Design the worm that nods a robot's head. It must hold the head when the motor is off.

Heights are from the worm wheel's axis, which crosses yours at right angles 21 mm away. The wheel is acetal, module 1, with 30 right-handed teeth, 8 mm wide, and one turn of the worm must move it one tooth. The motor hangs above, with its face at +23 mm. Its round boss, 7 mm across, comes down to +20.5. Its 4 mm shaft ends at +11 and has a flat 1.5 mm from the centre. Below, the nylon gear case offers a bush with a 5.2 mm bore whose top is at -11.1. The case wall is 9.5 mm from your axis.

The head's drive slips at 1.5 N m, so no more than that reaches the wheel. The motor's own bearings should see no thrust. The case is closed from above, after your part is in. Yearly: 2,000.

One tooth per turn means a single start with a 3.14 mm lead. The wheel's pitch circle is 30 mm, so 21 mm centres leave 12 mm for the worm's. The lead angle is then atan(3.14/37.7) = 4.8 degrees, shallow enough for friction to hold the head.

At 1.5 N m the thrust is 1.5/0.015 = 100 N. Downward, a shoulder on the 9 mm body takes it on the bush, at about 2.4 MPa. Upward, the worm lifts 0.3 mm off the bush before the body's top meets the motor's boss. The shaft slides in a D-shaped bore with no set screw, so it passes torque only.

Brass turns well and runs well on acetal. The thread is 16 mm long and 14 mm across, which clears the case wall by 2.5 mm. A 5 mm journal, 8 mm long, steadies the foot in the bush. The bore is 10 mm deep, to +10.3, so the shaft's end doesn't touch the bottom. Its first 4.5 mm are a round mouth, 4.1 mm across, that guides the shaft in. The 5.5 mm below are broached to the D, and the shaft reaches 4.8 mm into them.

The part in CadQuery (millimetres):

```python
"""Worm. Single start, right-handed; its lead angle of 4.8 degrees holds the head without power."""

import math
import cadquery as cq

MOTOR25_SHAFT = 4
MOTOR25_FLAT = 1.5
WORM_MODULE = 1
WORM_PITCH_D = 12
WORM_LEAD = math.pi
WORM_THREAD, WORM_BODY_D, WORM_BODY, WORM_JOURNAL = 16, 9, (-11, 20.3), (5, 8)
WORM_PHASE, WORM_BORE = -3.75 * WORM_LEAD, 10  # where the groove begins; depth of the D bore
WORM_MOUTH, WORM_PILOT = (4.1, 4.5), (3, 12)  # diameter and length


def rod(d, z_from, z_to):
    return cq.Workplane("XY", origin=(0, 0, z_from)).circle(d / 2).extrude(z_to - z_from)


def flatted(d, flat):
    """A round with a flat `flat` above its middle."""
    return cq.Sketch().circle(d / 2).push([(0, flat + d / 2)]).rect(d, d, mode="s")


def worm_groove():
    """Root radius, and the groove's width at the root and at the tip."""
    pitch, slope = WORM_PITCH_D / 2, 2 * math.tan(math.radians(20))
    at_pitch = WORM_LEAD / 2 + 0.1
    return pitch - 1.25 * WORM_MODULE, at_pitch - 1.25 * WORM_MODULE * slope, at_pitch + WORM_MODULE * slope


def worm_bore():
    return flatted(MOTOR25_SHAFT + 0.04, MOTOR25_FLAT + 0.03)


root, narrow, wide = worm_groove()
tip = WORM_PITCH_D / 2 + WORM_MODULE
turn = (
    cq.Workplane("XZ")
    .polyline([(root, -narrow / 2), (tip + 0.2, -wide / 2 - 0.073), (tip + 0.2, wide / 2 + 0.073), (root, narrow / 2)])
    .close()
    .sweep(cq.Wire.makeHelix(WORM_LEAD, WORM_LEAD, WORM_PITCH_D / 2), isFrenet=True)
)

worm = cq.Workplane("XY").cylinder(WORM_THREAD, tip).rotate((0, 0, 0), (0, 0, 1), 40)
for k in range(7):
    worm = worm.cut(turn.translate((0, 0, WORM_PHASE + k * WORM_LEAD)))
worm = worm.union(rod(WORM_BODY_D, *WORM_BODY)).union(rod(WORM_JOURNAL[0], WORM_BODY[0] - WORM_JOURNAL[1], 0))
worm = worm.faces("<Z").edges().chamfer(0.4)
worm = worm.cut(cq.Workplane("XY", origin=(0, 0, WORM_BODY[1])).placeSketch(worm_bore()).extrude(-WORM_BORE))
for d, depth in (WORM_MOUTH, WORM_PILOT):
    worm = worm.cut(rod(d, WORM_BODY[1] - depth, WORM_BODY[1]))

result = worm
```
